The push handle of a lift table stands on two feet behind the base. This bracket carries one foot.

Positions are from the rear face of the base's rear bar, a vertical 5 mm steel plate that reaches from 155 to 220 mm above the floor here.

- The foot's centre is 43 mm behind that face and 210 mm above the floor. The handle leans 7 degrees to the rear.
- The foot has a flat underside 46 mm in diameter with an M12 tapped hole. Its bolt goes in from below with a washer 37 mm in diameter, and a socket must reach it.
- A person pushes or pulls with up to 250 N at the handle top, 765 mm above the feet. Two brackets share this, about 96 Nm each.
- A castor swings underneath, up to 125 mm above the floor.

The yearly need is 4,000, for indoor use.

The load is a bending moment from a foot that stands clear of the bar. A flat shelf would be weak against it, so I fold a channel from 4 mm S355 with its web on top and its flanges hanging down. It is laser-cut and folded, then welded to the bar.

The web is 58 mm wide. Between the inside bends it has 42 mm of flat, which takes the 37 mm washer, and the open underside lets a socket in. The bolt hole is 13.5 mm.

The flanges deepen from 45 mm at the free end to 58 mm at the bar, where the weld needs height. At the bolt they are about 51 mm deep, and the two alone see 96,000 / 3,470 = 28 MPa. The bracket leans with the handle, so the foot sits flat, and the front edges of the flanges are cut 7 degrees aslant to meet the upright bar. The lowest corner is 157 mm above the floor, clear of the castor.

CAD program (FreeCAD, mm):

```python
"""Handle bracket, drawn upside down: x runs from its free end toward the rear bar, z down from the top of its web.

FOOT_X is measured from the front face of the rear bar, which is PLATE thick.
"""

from math import cos, radians, tan

import FreeCAD as App
import Part
from FreeCAD import Vector

STRIP = 4
PLATE = 5
M12_CLEAR = 13.5
LEG_LEAN = 7
FOOT_X = -48
BRACKET_W, BRACKET_TAIL, BRACKET_H = 58, 32, (45, 58)


def channel(web, flange, t, length):
    """Folded channel along x, with its back on z = 0 and its flanges up."""

    def block(width, bottom, radius):
        """Block up to the flange tops, with its two long lower edges rounded."""
        box = Part.makeBox(length, width, flange - bottom, Vector(0, -width / 2, bottom))
        edges = [
            e for e in box.Edges
            if abs(e.CenterOfMass.z - bottom) < 1e-4 and abs(e.CenterOfMass.x - length / 2) < 1e-4
        ]
        return box.makeFillet(radius, edges)

    return block(web, 0, 2 * t).cut(block(web - 2 * t, t, t))


def bracket_front(depth):
    """The bracket leans with the handle, so its flanges are cut aslant to meet the rear bar."""
    lean = radians(LEG_LEAN)
    return BRACKET_TAIL + (-PLATE - FOOT_X) / cos(lean) - max(depth, 2 * STRIP) * tan(lean)


rear, front = BRACKET_H
piece = channel(BRACKET_W, front, STRIP, bracket_front(0))

points = [Vector(0, -BRACKET_W, 0)]
points += [Vector(bracket_front(z), -BRACKET_W, z) for z in (0, 2 * STRIP, front)]
points += [Vector(0, -BRACKET_W, rear), points[0]]
side = Part.Face(Part.makePolygon(points))
piece = piece.common(side.extrude(Vector(0, 2 * BRACKET_W, 0)))

hole = Part.makeCylinder(M12_CLEAR / 2, 3 * STRIP, Vector(BRACKET_TAIL, 0, -STRIP))
result = piece.cut(hole).removeSplitter()
Part.show(result)
```
